A washed-down motor with a smooth 120 mm shell needs its rear end closed over the encoder, in a way that can be opened for service and leaves nothing outside to trap dirt. Measured from the shell's end face, the shell has a 116 mm bore 6.5 mm deep that ends on a flat floor; the 112.9 mm bore beyond it may be cut to suit. The encoder and its wires stay within 90 mm diameter and reach 11 mm out past the end face; screw heads lie 15 mm inside it. Two seals go with the part: a 112 x 2 O-ring, and a silicone ring 1.5 mm thick, with an inner bead 2.3 mm high, that must end up squeezed to 1.2 mm at the outside joint. Jets of hot water and chlorinated foam hit it daily. The yearly need is 1,200.

Screw heads would hold dirt, so the whole cover is the screw: an M114 x 1 thread cut on its spigot, tightened with a strap wrench. It is turned from 316 bar, which stands the chlorides, and polished.

The step beside the thread lands on the floor of the shell's bore. That metal stop sets the outside joint at 1.2 mm however hard the cover is tightened, so the silicone ring is always squeezed by a fifth. Two grooves of 112.9 mm diameter follow the shoulder, one for the silicone ring's bead and one for the O-ring. In the 116 mm bore, the second leaves 1.55 mm for the 2 mm cord, a 22% squeeze.

The inside is bored to 107 mm, which leaves about 3 mm of wall under the grooves. Its floor lies 13 mm beyond the shell's end, 2 mm clear of the wires. The end wall is 6 mm thick, flat over its middle 32 mm, and falls away by 1 mm toward a rounded edge. On a motor that lies level this wall stands upright, so drops run off. With the shaft pointing down they would not: the middle holds water, and the slope round it is only 1.4 degrees. For that mounting the wall must first be turned to fall 3 degrees from its centre, about 3 mm at the rim.

CAD program (build123d, mm):

```python
"""Rear cover. A strap wrench screws it in, with its seals greased and a locking paste that also stops galling, until its step meets the floor of the housing's mouth. z = 0 is the motor's mounting face: the shell's end face lies at z = -193, and the cover's outside faces -z."""

from build123d import *

BODY_D, HOUSING_END, REAR_END = 120, -193, -212
JOINT_GAP, COVER_EDGE = 1.2, 2
COVER_DOME = 1  # the fall from the flat middle to the rim
COVER_THREAD, COVER_PITCH, COVER_THREAD_L = 114, 1, 8
COVER_BORE, COVER_FLOOR = 107, -206
MOUTH_D, COVER_STOP = 116, -186.5  # the smooth bore that takes the cover's seals, and its floor
COVER_GROOVE_D = 112.9
COVER_GROOVE_W, COVER_LAND = 2.8, 1
SPIGOT_PLAY = 0.1
LEAD_IN, EDGE = 0.5, 0.3  # chamfers


def R(size):
    """A rounded corner."""
    return ("R", size)


def C(size):
    """A chamfered corner."""
    return ("C", size)


def outline(corners, plane=Plane.XY):
    """A face through corners (x, y), (x, y, R(..)) or (x, y, C(..))."""
    with BuildSketch(plane) as sketch:
        Polygon(*[c[:2] for c in corners], align=None)
        for x, y, (kind, size) in [c for c in corners if len(c) == 3]:
            corner = sketch.vertices().sort_by_distance((x, y, 0))[0]
            (fillet if kind == "R" else chamfer)(corner, size)
    return sketch.sketch


def half_section(corners):
    """The half section of a round piece, through corners (diameter, z)."""
    return outline([(d / 2, *rest) for d, *rest in corners], Plane.XZ)


def ring(outside, bore, z0, z1):
    with BuildPart() as piece:
        with BuildSketch(Plane.XY.offset(z0)):
            Circle(outside / 2)
            Circle(bore / 2, mode=Mode.SUBTRACT)
        extrude(amount=z1 - z0)
    return piece.part


COVER_THREAD_END = COVER_STOP + COVER_THREAD_L
COVER_SHOULDER = HOUSING_END - JOINT_GAP
COVER_MOUTH = COVER_THREAD_END - 0.5
COVER_BACK = [(0, REAR_END), (BODY_D / 3, REAR_END, R(300)), (BODY_D, REAR_END + COVER_DOME, R(COVER_EDGE))]
COVER_LAND_D = MOUTH_D - SPIGOT_PLAY
COVER_SPIGOT = [(COVER_THREAD, COVER_MOUTH, C(0.7)), (COVER_THREAD, COVER_STOP), (COVER_LAND_D, COVER_STOP, C(EDGE)), (COVER_LAND_D, COVER_SHOULDER), (BODY_D, COVER_SHOULDER)]
COVER_INSIDE = [(COVER_BORE, COVER_MOUTH, C(LEAD_IN)), (COVER_BORE, COVER_FLOOR, R(2)), (0, COVER_FLOOR)]
COVER_RELIEF_D, COVER_RELIEF = COVER_THREAD - 1.6 * COVER_PITCH, (COVER_STOP, COVER_STOP + 2 * COVER_PITCH)
COVER_GROOVES = [(z, z + COVER_GROOVE_W) for z in (COVER_SHOULDER, COVER_SHOULDER + COVER_GROOVE_W + COVER_LAND)]  # for the seal's bead, then for the O-ring

with BuildPart() as cover:
    revolve(half_section([*COVER_BACK, *COVER_SPIGOT[::-1], *COVER_INSIDE]), Axis.Z)
    add(ring(BODY_D, COVER_RELIEF_D, *COVER_RELIEF), mode=Mode.SUBTRACT)
    for groove in COVER_GROOVES:
        add(ring(BODY_D, COVER_GROOVE_D, *groove), mode=Mode.SUBTRACT)

result = cover.part
```
